- Upper half of a folding drone arm. It holds the motor down and carries the rotor shaft's upper bush.
- Datum: rotor axis at motor-axis height; x outward, z up. The hinge axis is at x -70.
- Cover below: meets at z 0, but rises to z 2 inboard of x -65.4. It has 1.6 mm holes at (12.2, 0), (-8.3, -8.9) and (-57, 0), and a 7 mm hinge sleeve up to z 3.8. The holes open upward into recesses for spigots: 2.7 mm wide and 0.6 deep at the first two; 2.8 mm wide, 0.4 longer along the arm and 0.3 deep at the third. The hinge's post and a 6.7 mm spring, which stands on the sleeve, pass up through the arm.
- Motor: 8 mm can, x -26.5 to -10.5, giving off up to 1.5 W.
- Gear: 18.3 mm across up to z 3, with a slim hub above.
- Bush: 4.8 mm, 2.8 long, lower face at z 7.73. The rotor hub starts at z 12.8.
- Lamp window: 15.5 mm long at x -43 on the -y side, up to z 1.4.
- Body: leaves 6 mm radius round the hinge, and stops at z 5.2 above it. The arm lifts 0.5 mm when folding.
- Load: 0.5 N upward at the rotor, plus knocks.
- 100,000 a year.

Lift bends the root with only 0.5 x 70 = 35 N mm, so knocks and mould filling set the walls. I use 1 mm of ABS, moulded as a channel open below so that the core draws straight out.

A 21 mm pod covers the gear. A boss in its roof has a 4.76 mm bore, so the bush goes in 0.04 mm tight and seats on the bore's floor, which fixes its height. Ribs bored to 7.9 mm pinch the motor. They stand between the slots that let its heat out; four curved slots vent the pod.

Tapping screws from the cover enter 1.1 mm pilots at its three holes. Short spigots at the two pod screws locate the halves. The hinge hole is 7.06 mm wide but 0.4 mm longer along the arm: over 70 mm, a shrinkage difference of 0.3% already moves it by 0.2 mm.

The root's top is stepped down to 4.5 mm, which leaves 0.7 mm for the lift.

The model, in build123d:

```python
"""Front arm left."""

import math
from collections import namedtuple
from functools import cache
from build123d import *

DRAFT, SHUT_OFF = 1, 3  # degrees: on walls, and on edges along which the two halves of a mould shut on each other
COVE = 0.5
SMALL, LARGE = 1.4, 1.7  # tapping screws
PILOT = {SMALL: 1.1, LARGE: 1.35}
BOSS = {SMALL: 3.2, LARGE: 3.6}
Arm = namedtuple("Arm", "length half level root_top sleeve_top hinge_x hinge_y way foot cover_wall")
FRONT = Arm(length=70, half=5.8, level=35.6, root_top=4.5, sleeve_top=3.8, hinge_x=23.2, hinge_y=-29.1, way=-1, foot=4.0, cover_wall=1.0)
REAR = Arm(length=72, half=5.3, level=8.6, root_top=8.2, sleeve_top=6.0, hinge_x=22.9, hinge_y=38.2, way=1, foot=6.0, cover_wall=1.1)
ARM_WALL = 1.0
ARM_TOP = 5.2
COVER_DEPTH = 2.6
RAMP_FROM = -55
RAMP_TO = -63.5
ROOT_STEP = ((-61, -6), (-47.5, 6), (-53, 6))  # the slanted step on a front arm: its point, its upper and its lower end
SLOT_FIRST, SLOT_PITCH, SLOT_COUNT, SLOT_ROW, SLOT_SIZE = -9.2, 6.6, 4, 2.3, (4.4, 1.5)
POD_R = 10.5
POD_TOP = 11.2
POD_SHOULDER = 9.6
POD_FLAT = 9.1
VENT_R, VENT_ARC, VENT_W, BAND_ANGLE, BAND_HIGH, DOT_AT = 7.4, 28, 1.4, 21, 0.5, -5.4
COLLAR_D, COLLAR_TOP = 6.4, 12.2
LUG_R = 12.2
LUG_ANGLES = (0, -133)
LUG_TOP = 4.0
SPIGOT_D = 2.6
SPIGOT_HIGH = 0.6
ROOT_SCREW_X = -57
ROOT_SPIGOT = 0.3
SHRINK_PLAY = 0.2  # the pod's spigots locate an arm on its cover; the holes at the root are oblong by this much each way
WINDOW_X, WINDOW_LONG, WINDOW_TOP = -43, 15.5, 1.4
ROOT_R = 5.8
ROOT_BAND = 4.6
SLEEVE_D = 7.0
SLEEVE_GRIP = 1.8
MOTOR_D = 8
MOTOR_L = 16
MOTOR_X = -10.5
CRADLES, MOTOR_PINCH = (-12.5, -19.1, -25.7), 0.1  # the ribs of arm and cover pinch the can
GEAR_TO = 7.63
BUSH_LONG = 2.8
SEAT_D, SEAT_WALL, SHAFT_WAY_D = 4.76, 1.2, 2.1  # each bush is pressed home on its seat's floor, which sets mesh and end play
UPPER_BUSH = GEAR_TO + 0.1
LEAN = math.tan(math.radians(DRAFT))


def polar(r, angle, origin=(0, 0)):
    return origin[0] + r * math.cos(math.radians(angle)), origin[1] + r * math.sin(math.radians(angle))


def rectangle(x0, x1, y0, y1):
    (x0, x1), (y0, y1) = sorted((x0, x1)), sorted((y0, y1))
    return [(x0, y0), (x1, y0), (x1, y1), (x0, y1)]


def inset(points, by):
    """An anticlockwise outline with every side moved inward."""
    moved = []
    for a, b, c in zip(points[-1:] + points[:-1], points, points[1:] + points[:1]):
        n, m = (Vector(p[1] - q[1], q[0] - p[0]).normalized() for p, q in ((a, b), (b, c)))
        corner = Vector(*b) + (n + m) * (by / (1 + n.dot(m)))
        moved.append((corner.X, corner.Y))
    return moved


def outline(points, z=0, arcs=()):
    """A closed wire at height z; the points numbered in arcs are the middles of arcs."""
    at = [Vector(x, y, z) for x, y in points]
    ends = [k for k in range(len(at)) if k not in arcs]
    return Wire([Edge.make_three_point_arc(at[a], at[(a + 1) % len(at)], at[b]) if (a + 1) % len(at) in arcs else Edge.make_line(at[a], at[b])
                 for a, b in zip(ends, ends[1:] + ends[:1])])


def ruled(*wires):
    return Solid.make_loft(list(wires), ruled=True)


def drafted(points, root, tip, draft=DRAFT, arcs=()):
    """A prism that has its outline at the height root and narrows toward tip."""
    return ruled(outline(points, root, arcs), outline(inset(points, abs(tip - root) * math.tan(math.radians(draft))), tip, arcs))


def rib(points, root, tip):
    """A prism that has its outline at the tip and thickens toward root."""
    return drafted(points, tip, root, -0.6 * DRAFT)


def pin(d, root, tip, at=(0, 0)):
    """A boss or cored hole, d across at its tip, that widens toward root."""
    long = abs(tip - root)
    return Solid.make_cone(d / 2 + 0.6 * long * LEAN, d / 2, long, Plane((*at, root), z_dir=(0, 0, tip - root)))


def rod(d, z0, z1, at=(0, 0)):
    return Solid.make_cylinder(d / 2, abs(z1 - z0), Plane((*at, min(z0, z1))))


def bar(d, x0, x1, y=0, z=0):
    return Solid.make_cylinder(d / 2, abs(x1 - x0), Plane((min(x0, x1), y, z), z_dir=(1, 0, 0)))


def block(x0, x1, y0, y1, z0, z1):
    return Solid.make_box(abs(x1 - x0), abs(y1 - y0), abs(z1 - z0), Plane((min(x0, x1), min(y0, y1), min(z0, z1))))


def lead_in(d, z, way, at=(0, 0), size=0.3):
    """The chamfer at the mouth of a bore that runs from z along way."""
    return Solid.make_cone(d / 2 + size, d / 2 - 0.1, size + 0.1, Plane((*at, z), z_dir=(0, 0, way)))


def through(points, plane, half):
    """A profile drawn on a plane, run out to both sides of it."""
    return Solid.extrude(plane.offset(-half) * Face(outline(points)), plane.z_dir * 2 * half)


def turned(profile):
    return Solid.revolve(Plane.XZ * Face(outline(profile)), 360, Axis.Z)


def corners(solid, inside=True, least=30):
    """The inside or the outside corners of a solid, where its faces turn by more than least degrees."""
    sides = {}
    for face in solid.faces():
        for edge in face.edges():
            sides.setdefault(edge, []).append((face.normal_at(edge @ 0.5), edge % 0.5))
    pairs = [(edge, *met[0], met[1][0]) for edge, met in sides.items() if len(met) == 2]
    return ShapeList(edge for edge, first, along, second in pairs if first.get_angle(second) > least and (first.cross(along).dot(second) > 0) == inside)


def rounded(room, opens=1, radius=COVE):
    """A room to be cored out, with all its corners rounded but those of its mouth, which opens up (1) or down (-1)."""
    room = room.solid()
    mouth = room.faces().sort_by(Axis.Z)[-1 if opens > 0 else 0].edges()
    return room.fillet(radius, [edge for edge in corners(room, False, 25) if edge not in mouth])


def stadium(x0, x1, half, z=0):
    return outline([(x0, -half), (x1, -half), (x1 + half, 0), (x1, half), (x0, half), (x0 - half, 0)], z, (2, 5))


def oblong(d, z0, z1, x):
    """A cored hole on an arm's centre line, d across at z1, that is drawn out along the arm."""
    return ruled(*[stadium(x - SHRINK_PLAY, x + SHRINK_PLAY, d / 2 + 0.6 * abs(z1 - z) * LEAN, z) for z in (z0, z1)])


def beam(arm, wall, z0, z1, lean):
    """An arm's plan with its round root, from z0 up to z1. Its sides lean in by lean for each millimetre upward."""
    solid = ruled(*[stadium(-arm.length, 0, arm.half - wall - z * lean, z) for z in (z0, z1)])
    if arm.half < ROOT_R:
        solid += Solid.make_cone(ROOT_R - wall - z0 * lean, ROOT_R - wall - z1 * lean, z1 - z0, Plane((-arm.length, 0, z0)))
    return solid


def band_top(arm):
    return arm.sleeve_top - SLEEVE_GRIP


def root_band(arm, z0, z1):
    """Round the hinge the seam steps up, so that the leads lie wholly in the cover. The step is rounded, for the arm bends most there."""
    band = drafted(rectangle(-arm.length - 25, ROOT_BAND - arm.length, -25, 25), z0, z1, SHUT_OFF)
    return band.fillet(2 * COVE, band.edges().group_by(Axis.Z)[-1].sort_by(Axis.X)[-1:])


def arm_skin(arm, wall=0.0):
    """The top half of an arm with its pod, or the room a wall inside it."""
    top, root, base = ARM_TOP - wall, arm.root_top - wall, -wall
    if arm is REAR:
        crest = [(RAMP_FROM - 0.2 * wall, top), (RAMP_TO - 0.2 * wall, root), (-90, root)]
    else:
        crest = [(ROOT_STEP[1][0] + 1, top), (ROOT_STEP[1][0], root), (-90, root)] if wall else [(-90, top)]
    body = beam(arm, wall, base, 9, LEAN) & through([(-90, -2), (20, -2), (20, top), *crest], Plane.XZ, 20)
    pod = turned([(0, base), (POD_R - wall - base * LEAN, base), (POD_R - wall - POD_SHOULDER * LEAN, POD_SHOULDER - 0.5 * wall),
                  (POD_FLAT - 0.5 * wall, POD_TOP - wall), (0, POD_TOP - wall)])
    return body + pod


def lugs():
    return [polar(LUG_R, angle) for angle in LUG_ANGLES]


def motor_room():
    return [bar(MOTOR_D - MOTOR_PINCH, MOTOR_X - MOTOR_L - 0.15, MOTOR_X), bar(4.2, MOTOR_X - 1, MOTOR_X + 2)]


def window(arm):
    return block(WINDOW_X - WINDOW_LONG / 2, WINDOW_X + WINDOW_LONG / 2, -arm.half - 1, -arm.half + ARM_WALL + 0.1, -COVER_DEPTH - 1, WINDOW_TOP)


def arm_bores(arm):
    """Cored from below in an arm: the upper bush's seat, the hole for the cover's sleeve, and the pilots."""
    return [rod(SEAT_D, UPPER_BUSH, UPPER_BUSH + BUSH_LONG), oblong(SLEEVE_D + 0.06, 0, arm.root_top, -arm.length),
            rod(PILOT[SMALL], -1, 3.3, (ROOT_SCREW_X, 0)), *[rod(PILOT[SMALL], -1, 2.9, at) for at in lugs()]]


def build_arm(arm):
    root, seat = (-arm.length, 0), UPPER_BUSH
    with BuildPart() as top:
        add(arm_skin(arm))
        if arm is FRONT:
            point, upper, lower = ROOT_STEP
            add(ruled(outline([(-80, -6), (point[0] - 0.6, -6), lower, (-80, 6)], arm.root_top), outline([(-80, -6.1), point, upper, (-80, 6.1)], ARM_TOP + 0.05)), mode=Mode.SUBTRACT)
        for angle, at in zip(LUG_ANGLES, lugs()):
            lug = pin(BOSS[SMALL], 0, LUG_TOP, at)
            web = block(POD_R - 0.6, LUG_R, -1, 1, 0, LUG_TOP - 1.2).rotate(Axis.Z, angle)
            add([lug.fillet(0.9, lug.edges().sort_by(Axis.Z)[-1:]), web, rod(SPIGOT_D, -SPIGOT_HIGH, 0, at)])
        add(rounded(arm_skin(arm, ARM_WALL), -1), mode=Mode.SUBTRACT)
        # the pod's crown: raised band, collar and dot
        with BuildSketch(Plane.XY.offset(POD_TOP)):
            with PolarLocations(0, 2):
                Polygon((0, 0), polar(11, -BAND_ANGLE), polar(11, BAND_ANGLE), align=None)
            Circle(POD_FLAT - 0.2, mode=Mode.INTERSECT)
            Circle(COLLAR_D / 2 - 0.5)
        extrude(amount=BAND_HIGH)
        add([rod(COLLAR_D, POD_TOP, COLLAR_TOP), rod(1.6, POD_TOP, POD_TOP + BAND_HIGH + 0.3, (DOT_AT, 0))])
        # inside: bush boss, motor cradles, screw boss
        add(rod(SEAT_D + 2 * SEAT_WALL, seat + 0.2, POD_TOP - 0.5))
        for x in (MOTOR_X + 0.5, *CRADLES):
            add(rib(rectangle(x - 0.45, x + 0.45, -arm.half + 0.5, arm.half - 0.5), ARM_TOP - 0.5, 0))
        add([pin(BOSS[SMALL], ARM_TOP - 0.9, 0, (ROOT_SCREW_X, 0)), rod(SPIGOT_D, -ROOT_SPIGOT, 0, (ROOT_SCREW_X, 0))])
        # the root's collar, which fits over the cover's sleeve
        add(beam(arm, ARM_WALL / 2, 0, arm.root_top - ARM_WALL / 2, LEAN) & drafted(rectangle(-90, ROOT_BAND - arm.length, -9, 9), band_top(arm), 9, -DRAFT))
        mouth = ruled(*[stadium(root[0] - SHRINK_PLAY, root[0] + SHRINK_PLAY, SLEEVE_D / 2 + 0.25 - up, band_top(arm) + up) for up in (0, 0.3)])
        add([root_band(arm, 0, band_top(arm)), mouth], mode=Mode.SUBTRACT)
        if arm is REAR:
            add(pin(BOSS[SMALL] + 0.1, ARM_TOP + 0.1, ARM_TOP - 1, (ROOT_SCREW_X, 0)))
        add([*motor_room(), *arm_bores(arm), lead_in(SEAT_D, seat + 0.2, 1, size=0.2), rod(SHAFT_WAY_D, seat, COLLAR_TOP)], mode=Mode.SUBTRACT)
        # vents over the motor and in the pod
        with BuildSketch(Plane.XY.offset(ARM_TOP - ARM_WALL)):
            with Locations([(SLOT_FIRST - k * SLOT_PITCH, side * (SLOT_ROW - (FRONT.half - arm.half) / 2)) for k in range(SLOT_COUNT) for side in (1, -1)]):
                SlotOverall(*SLOT_SIZE)
            with Locations((MOTOR_X + 5.2, 0)):
                Rectangle(10, 10, mode=Mode.SUBTRACT)
        extrude(amount=ARM_WALL, mode=Mode.SUBTRACT)
        with BuildSketch(Plane.XY.offset(POD_TOP - ARM_WALL)):
            for k in range(4):
                SlotArc(Edge.make_circle(VENT_R, start_angle=45 + 90 * k - VENT_ARC / 2, end_angle=45 + 90 * k + VENT_ARC / 2), VENT_W)
        extrude(amount=ARM_WALL, mode=Mode.SUBTRACT)
        if arm is FRONT:
            add(window(arm), mode=Mode.SUBTRACT)
    return top.part


@cache
def make_front_arm_left():
    return build_arm(FRONT)


result = make_front_arm_left()
```
